A small motor stands upright in a laboratory stirrer and spins two strong magnets just above itself. This part holds it to the housing's floor.
- Motor: 27.7 mm across, 37.8 mm long. Its front face points up, 44.7 mm above the floor, with a centring boss 10 mm across and 2 mm high and two M2.5 threads 16 mm apart. Its terminals reach 42.8 mm below the face and must stay reachable from the side.
- Floor: two M3 screws, 56 mm apart, centred on the motor.
- The rotor's lowest point turns 5 mm above the motor's face; screw heads there are 2.1 mm high.
- The rotor weighs about 0.12 kg and runs up to 1,600 rpm. It must also start gently at low voltage, without favoured positions.
- 6,000 a year.

Favoured positions come from magnetic metal near the rotor, so the bracket is stainless 304 rather than mild steel. At this volume it comes off a progressive die as one bent strip, 30 mm wide and 1.5 mm thick.

It is a top hat: the motor hangs under the crown, and two legs stand on feet that span 68 mm. The legs are 36 mm apart inside, which leaves 4 mm beside the motor, and the open ends give access to its terminals.

Thickness is limited from above. 1.5 mm of crown and 2.1 mm of screw head make 3.6 mm, so 1.4 mm remains to the rotor.

A 10.1 mm hole centres the boss. The 2.8 mm screw holes beside it leave a web of 8 − 1.4 − 5.05 = 1.55 mm, about one thickness. Inner bend radii are one thickness, and the 3.4 mm holes in the feet start 5 mm from the bends, so they stay round.

The model, in build123d:

```python
"""Motor bracket. Top hat; the motor hangs under its crown, at z = 0."""

from build123d import *

SHEET = 0.8
FOOT_H = 14
FLOOR = FOOT_H + SHEET
M25_HOLE = 2.8
M3_HOLE = 3.4
MOTOR_Z = 59.5
MOTOR_BOSS = 10
MOTOR_PITCH = 16
BRACKET_T, BRACKET_W, BRACKET_SPAN = 1.5, 30, 39  # bracket and motor screws are not magnetic, so the rotor doesn't cog
BRACKET_L, BRACKET_PITCH = 68, 56


def bent_strip(line, thickness, width):
    """A strip with inner bend radii of one thickness; the line is its middle, seen along y."""
    with BuildPart() as strip:
        with BuildSketch(Plane.XZ):
            with BuildLine():
                FilletPolyline(*line, radius=1.5 * thickness)
            trace(line_width=thickness)
        extrude(amount=width / 2, both=True)
    return strip.part


leg, crown, sole = (BRACKET_SPAN - BRACKET_T) / 2, BRACKET_T / 2, FLOOR - MOTOR_Z
with BuildPart() as bracket:
    add(bent_strip([(-BRACKET_L / 2, sole + crown), (-leg, sole + crown), (-leg, crown), (leg, crown), (leg, sole + crown), (BRACKET_L / 2, sole + crown)], BRACKET_T, BRACKET_W))
    Cylinder((MOTOR_BOSS + 0.1) / 2, 4, mode=Mode.SUBTRACT)
    with GridLocations(MOTOR_PITCH, 0, 2, 1):
        Cylinder(M25_HOLE / 2, 4, mode=Mode.SUBTRACT)
    with GridLocations(BRACKET_PITCH, 0, 2, 1):
        Hole(M3_HOLE / 2)

result = bracket.part
```
